A keyboard shelf projects from a control cabinet. It needs an edge that stops keyboard and pencils from sliding off.

- The shelf is steel, 3 mm thick and 640 mm wide. Its sides are 252 mm long from rear to front, and its two front corners have a 40 mm radius.
- The edge guards both sides and the front; the rear is closed by the cabinet, whose flat face stands 8 mm behind the rear ends of the shelf's sides.
- It should rise 15 to 30 mm above the shelf, so that wrists still clear it.
- Someone may lean on the front with 200 N, spread over a hand's width.
- No gaps or sharp corners where sleeves could catch.
- Quantity: 150 a year.

A single strip follows the shelf's outline round three sides, so there is no joint at the corners. It is 1.9 mm DC01, laser-cut to about 1,119 mm and rolled to a 40 mm outside radius at both front corners, level with the shelf's edge.

It stands on the shelf and is 19 mm high, enough to stop a keyboard and low enough for wrists. A hand pushing with 200 N over 100 mm at the top makes 3.8 N m at the foot. With a modulus of 100 × 1.9² / 6 = 60 mm³ that is 63 MPa, so it doesn't stay bent.

The strip is welded to the shelf and the seam ground flush before powder coating. The ends run 6 mm past the rear of the shelf's sides, which leaves 2 mm to the cabinet. Ends level with the shelf's would leave a gap of 8 mm, where a sleeve can catch on the strip's square corners.

CAD program (build123d, mm):

```python
"""Tray rim. The origin is on the cabinet's face, at the middle of the shelf's width and level with its underside; the front is toward -y."""

from build123d import *

SKIN, STOUT = 1.9, 3.04  # 14 and 11 gauge sheet
PLATE_5 = 4.76
PLATE_6 = 6.35
BEND_R = {SKIN: 2, STOUT: 3.5, PLATE_5: 5, PLATE_6: 8}
KEY_TRAY = (640, 260)
KEY_TRAY_R = 40
UP = (0, 0, 1)


def fold(points, t, along, limits, r=None):
    """Bent sheet that runs along an axis. The points trace one face across it; the metal lies to their left."""
    r = r or BEND_R[t]
    face = [Vector(p) for p in points]
    lefts = [Vector(UP).cross(b - a).normalized() for a, b in zip(face, face[1:])]
    pairs = list(zip([lefts[0], *lefts], [*lefts, lefts[-1]]))
    back = [p + (a + b) * (t / (1 + a.dot(b))) for p, (a, b) in zip(face, pairs)]
    plane = {"x": Plane.YZ.offset(limits[0]), "y": Plane.XZ.offset(-limits[1]), "z": Plane.XY.offset(limits[0])}[along]
    with BuildSketch(plane, mode=Mode.PRIVATE) as section:
        Polygon(*face, *back[::-1], align=None)
        for p, q, (a, b) in list(zip(face, back, pairs))[1:-1]:
            inner, outer = (q, p) if a.cross(b).Z > 0 else (p, q)
            fillet(section.vertices().sort_by_distance(inner)[0], r)
            fillet(section.vertices().sort_by_distance(outer)[0], r + t)
    extrude(section.sketch, limits[1] - limits[0], dir=plane.z_dir)


half, depth = KEY_TRAY[0] / 2, KEY_TRAY[1]
with BuildPart() as piece:
    # The ends pass the shelf's sides and stop 2 short of the cabinet, so that no sleeve catches behind them
    fold([(-half, -2), (-half, -depth), (half, -depth), (half, -2)], SKIN, "z", (STOUT, 22), KEY_TRAY_R - SKIN)

result = piece.part
```
